Short, large work is held from outside by a second set of three jaws, changed into a lathe chuck when needed. This is the jaw for slot 1. Heights are in mm from the chuck's rear face, radii from its axis.

- It must hold diameters of 90 to 220 and give the work a flat seat. Small bar should still be grippable at the centre, where three jaws meet at 120°.
- Slot: 28 wide, floor at 54, chuck face at 80; wall ribs 19 apart, 10.97 high, centred at 71.5.
- A spiral rib moves it: 5 wide, 10 pitch, radii 65 to 95.8, heights 54 to 58.9. With the inner end at radius 21, the rib's middle crosses the slot at 72.5, 82.5 and 92.5.
- Slot 1 has one dot; jaws 2 and 3 have shifted teeth.
- Height limit 135, swing radius 180.
- Overload 26.3 kN; coolant and chips.
- Yearly need: 3,000.

Work held from outside needs steps that climb away from the axis. I put the lowest level, about 92 mm high, at the centre, and the next two at 106 and 120 mm.

The hollow risers stand at radii 56 and 91 mm with the inner end at 21 mm. Over the jaw's travel they take about 74 to 180 mm and 144 to 250 mm, so the ranges overlap. At the foot of each is a ground pad 19 mm long, with an undercut in the riser so that a sharp edge on the work doesn't hold it off the pad.

The inner end is bevelled to 120 degrees and still grips bar, but only over some 10 mm above the chuck's face.

The steel is 16MnCr5, forged, milled, case hardened to 58 HRC and ground. The teeth are crescents, R50 outside and R100 inside, which clear both the tightest and the widest turn of the spiral. A single dot in a guide groove matches the slot.

CAD program (FreeCAD, mm):

```python
"""Reverse jaw 1."""

from math import pi, radians, sqrt, tan
import FreeCAD as App
import Part
from FreeCAD import Vector

EDGE = 0.5
JAW_ANGLES = (-90, 30, 150)
WALL_Z = 59
GUIDE_FIT = 0.03
SLOT_W = 28
RIB_GAP, GUIDE_Z, GUIDE_H = 19, 71.5, 11  # ribs in the slot walls run in grooves in the jaws
DOT_R, DOT_AT, DOT_PITCH = 1.2, 106, 6  # one, two or three dots pair each jaw with its slot
SLOT_Z = 54  # floor of the slots, whose walls guide the jaws above and below the ribs
PITCH = 10
SPIRAL_W = 5
SPIRAL_R = 65
JAW_W = SLOT_W - GUIDE_FIT
NOSE_R, NOSE_W, NOSE_ANGLE, NOSE_CHAMFER = 21, 7, 120, 1
STEP_RADII, TREADS = (NOSE_R - EDGE, 56, 91, 126), (120, 106, 92)  # nose chamfer, two risers and tail; heights of the three levels
TAIL_R, JAW_TOP = STEP_RADII[-1], TREADS[0]
FITTED, REVERSE = 1, -1  # the steps fall outward; those of the second set, for large work, fall inward
PAD_W, PAD_H = 19, 1  # ground seat at the foot of each riser
RELIEF_H, RELIEF_DEEP = 3, 0.8  # undercut in each riser, for the wheel's corner and the work's edge
SIDE_CHAMFER, STEP_CHAMFER = 2.5, 1.5
SERRATIONS, SERRATION_PITCH, SERRATION_DEEP, SERRATION_LOW, SERRATION_R = {FITTED: 6, REVERSE: 3}, 9, 2, 67, 0.75
JAW_Z, TOOTH_Z, WEB_W, ROOT_R = WALL_Z + 0.5, SLOT_Z + 0.5, RIB_GAP - 1.5, 0.5
TOOTH_CONVEX, TOOTH_CONCAVE, TEETH_FROM = 50, 100, 27  # crescents that clear the tightest and the widest turn
TOOTH_W = PITCH - SPIRAL_W - 0.1
TOOTH_SIDE = PITCH / (2 * pi)  # the spiral's centre of curvature lies beside the axis
NOSE_SLOPE = tan(radians(90 - NOSE_ANGLE / 2))
CLOSE = NOSE_R - NOSE_W / 2 * NOSE_SLOPE  # travel until the noses meet


def polygon_face(points):
    """Plane face with the given corners."""
    return Part.Face(Part.makePolygon(points + points[:1]))


def turned(points):
    """Revolves a half section of (radius, height) points about Z."""
    # drawn at -X, so that the seam stays clear of the jaw
    section = polygon_face([Vector(-r, 0, z) for r, z in points])
    return section.revolve(Vector(0, 0, 0), Vector(0, 0, 1), 360)


def dots(number):
    """A row of marks along X, sunk into the face at z = 0."""
    return Part.makeCompound(
        [Part.makeCone(0, DOT_R, DOT_R, Vector(DOT_AT + i * DOT_PITCH, 0, -DOT_R)) for i in range(number)]
    )


def spiral_radius(angle):
    """Radius of the middle of the scroll's rib."""
    return SPIRAL_R + PITCH * angle / 360


def jaw_teeth(number):
    """Radii of a jaw's teeth: they stand between the turns of the rib, a third of a pitch on from jaw to jaw."""
    first = TEETH_FROM + (spiral_radius(JAW_ANGLES[number - 1]) + PITCH / 2 - TEETH_FROM) % PITCH
    return [first + i * PITCH for i in range(int((TAIL_R - TOOTH_W - first) / PITCH) + 1)]


def jaw_levels(way):
    """For each level, from the highest down: the radius where it begins, that where it ends, and its height."""
    radii = STEP_RADII[::way]
    return list(zip(radii, radii[1:], TREADS))


def jaw_corner(radius, way):
    """Where the chamfer of a riser's upright edge meets the jaw's side."""
    return sqrt(radius**2 - (JAW_W / 2) ** 2) - way * STEP_CHAMFER


def jaw_outline(way):
    """The treads, pads and risers, from the high end to the low one."""
    high, low = STEP_RADII[::way][0], STEP_RADII[::way][-1]
    points = [(low, 0), (high, 0), (high, JAW_TOP - STEP_CHAMFER), (high + way * STEP_CHAMFER, JAW_TOP)]
    for foot, riser, tread in jaw_levels(way):
        if tread < JAW_TOP:
            points += [(foot, tread + RELIEF_H), (foot - way * RELIEF_DEEP, tread + RELIEF_H), (foot - way * RELIEF_DEEP, tread),
                       (foot + way * PAD_W, tread), (foot + way * (PAD_W + PAD_H), tread - PAD_H)]
            tread -= PAD_H
        points += [(riser - way * STEP_CHAMFER, tread), (riser, tread - STEP_CHAMFER)]
    return points


number = 1
way = REVERSE

side, back = JAW_W / 2, 0 if way == FITTED else 2 * TAIL_R
serration = 1.5 * SERRATION_DEEP * sqrt(2)
nose = [(CLOSE + SLOT_W * NOSE_SLOPE, SLOT_W), (2 * TAIL_R, SLOT_W)]
groove = [(SLOT_W, GUIDE_H / 2 + EDGE), (side, GUIDE_H / 2 + EDGE), (side - EDGE, GUIDE_H / 2), (WEB_W / 2, GUIDE_H / 2)]

# bevelled nose
corners = [*reversed(nose), (CLOSE, 0), *[(x, -y) for x, y in nose]]
taper = polygon_face([Vector(x, y, 0) for x, y in corners]).extrude(Vector(0, 0, JAW_TOP))
taper = taper.makeChamfer(NOSE_CHAMFER, [e for e in taper.Edges if e.BoundBox.ZMin > JAW_TOP - 0.1])

# one chamfered block for each level, then the curved risers and the nose
levels = []
for _, riser, tread in jaw_levels(way):
    corner = jaw_corner(riser, way)
    corners = [(back, -side), (corner, -side), (corner + way * side, 0), (corner, side), (back, side)]
    level = polygon_face([Vector(x, y, TOOTH_Z) for x, y in corners]).extrude(Vector(0, 0, tread - TOOTH_Z))
    top_sides = [e for e in level.Edges if e.BoundBox.ZMin > tread - 0.1 and e.BoundBox.YLength < 0.1]
    levels.append(level.makeChamfer(SIDE_CHAMFER, top_sides))
jaw = levels[0].multiFuse(levels[1:]).removeSplitter()
jaw = jaw.common(turned(jaw_outline(way)))
jaw = jaw.common(taper)

# gripping face and its serrations
jaw = jaw.cut(Part.makeBox(2 * NOSE_R, 2 * JAW_W, 2 * JAW_TOP, Vector(-NOSE_R, -JAW_W, 0)))
notch = Part.makeBox(serration, 2 * JAW_W, serration, Vector(-serration / 2, -JAW_W, -serration / 2))
notch = notch.makeFillet(SERRATION_R, [e for e in notch.Edges if e.BoundBox.YLength > JAW_W])
notch = notch.rotated(Vector(0, 0, 0), Vector(0, 1, 0), 45)
for i in range(SERRATIONS[way]):
    jaw = jaw.cut(notch.translated(Vector(NOSE_R - SERRATION_DEEP / 2, 0, SERRATION_LOW + i * SERRATION_PITCH)))

# guide grooves; their chamfers clear the roots of the ribs
corners = [*groove, *[(y, -z) for y, z in reversed(groove)]]
guide = polygon_face([Vector(0, y, GUIDE_Z + z) for y, z in corners]).extrude(Vector(TAIL_R, 0, 0))
roots = [e for e in guide.Edges if e.BoundBox.XLength > 1 and e.BoundBox.YMax < WEB_W / 2 + 0.1]
guide = guide.makeFillet(ROOT_R, roots)
jaw = jaw.cut(guide).cut(guide.mirror(Vector(0, 0, 0), Vector(0, 1, 0)))
marks = dots(number).rotated(Vector(0, 0, 0), Vector(1, 0, 0), 90)
jaw = jaw.cut(marks.translated(Vector(0, -WEB_W / 2, GUIDE_Z)))

# gaps between the teeth
down = Vector(0, 0, -1)
gaps = Part.makeBox(3 * TAIL_R, 2 * JAW_W, PITCH, Vector(-1.5 * TAIL_R, -JAW_W, JAW_Z - PITCH))
for radius in jaw_teeth(number):
    convex = Part.makeCylinder(TOOTH_CONVEX, PITCH, Vector(radius + TOOTH_W / 2 - TOOTH_CONVEX, TOOTH_SIDE, JAW_Z), down)
    concave = Part.makeCylinder(TOOTH_CONCAVE, PITCH, Vector(radius - TOOTH_W / 2 - TOOTH_CONCAVE, TOOTH_SIDE, JAW_Z), down)
    gaps = gaps.cut(convex.cut(concave))
jaw = jaw.cut(gaps)

result = jaw.removeSplitter()
Part.show(result)
```
